Each landing leg of a survey drone is an 18 mm tube that slides into a metal socket and must be gripped there, yet come out for replacement with one small key. The socket's end is a thin lip, 20.46 mm in outside diameter and 14 mm long, slit lengthwise on two sides so that it can close on the tube; above the lip the socket steps out to 23 mm. A hard landing puts 93 N on the leg. The grip has to survive vibration, wet grass and repeated removal. The yearly need is 200.

The slit lip already closes on the tube; what is missing is a ring to squeeze it evenly. I make a split clamp with a single M3 screw, so one hex key frees the leg.

The bore is 20.5 mm, which slides over the lip by hand. The length is 13.5 mm, so the ring covers nearly the whole 14 mm lip and can still sit against the step. Outside it is 25 mm, which leaves a 2.25 mm wall, thin enough to flex as the 1.5 mm slit closes.

The screw crosses an 11 mm wide lug, 16 mm from the axis and midway along the ring. One half has clearance and the other is tapped, so there is no loose nut to lose in the grass. Fillets of 3.2 mm join lug and ring, where the squeeze bends the metal. It is milled and bored from 6061 plate, then drilled and slit on its side.

The part in CadQuery (millimetres):

```python
"""Leg collar."""

import cadquery as cq

M3 = 3
M3_CLEAR = 3.4
LEG_LIP_D = 20.5
COLLAR_D, COLLAR_L, COLLAR_LUG_W, COLLAR_LUG_END, COLLAR_SCREW_Y, COLLAR_SLIT = 25, 13.5, 11, 20, 16, 1.5
UP = (True, False, False)

body = (
    cq.Workplane("XY")
    .circle(COLLAR_D / 2)
    .extrude(COLLAR_L)
    .union(cq.Workplane("XY").box(COLLAR_LUG_W, COLLAR_LUG_END, COLLAR_L, centered=UP))
)
body = body.edges("|Z").filter(lambda e: 1 < e.Center().y < COLLAR_LUG_END - 1).fillet(3.2)
body = body.edges("|Z and >Y").fillet(0.5)

bore = cq.Workplane("XY").circle(LEG_LIP_D / 2).extrude(COLLAR_L)
slit = cq.Workplane("XY").box(COLLAR_SLIT, COLLAR_LUG_END, COLLAR_L, centered=UP)
body = body.cut(bore).cut(slit)

for d, length in ((M3_CLEAR, COLLAR_LUG_W), (M3, -COLLAR_LUG_W)):
    screw = cq.Workplane("YZ", origin=(0, COLLAR_SCREW_Y, COLLAR_L / 2)).circle(d / 2).extrude(length)
    body = body.cut(screw)

result = body
```
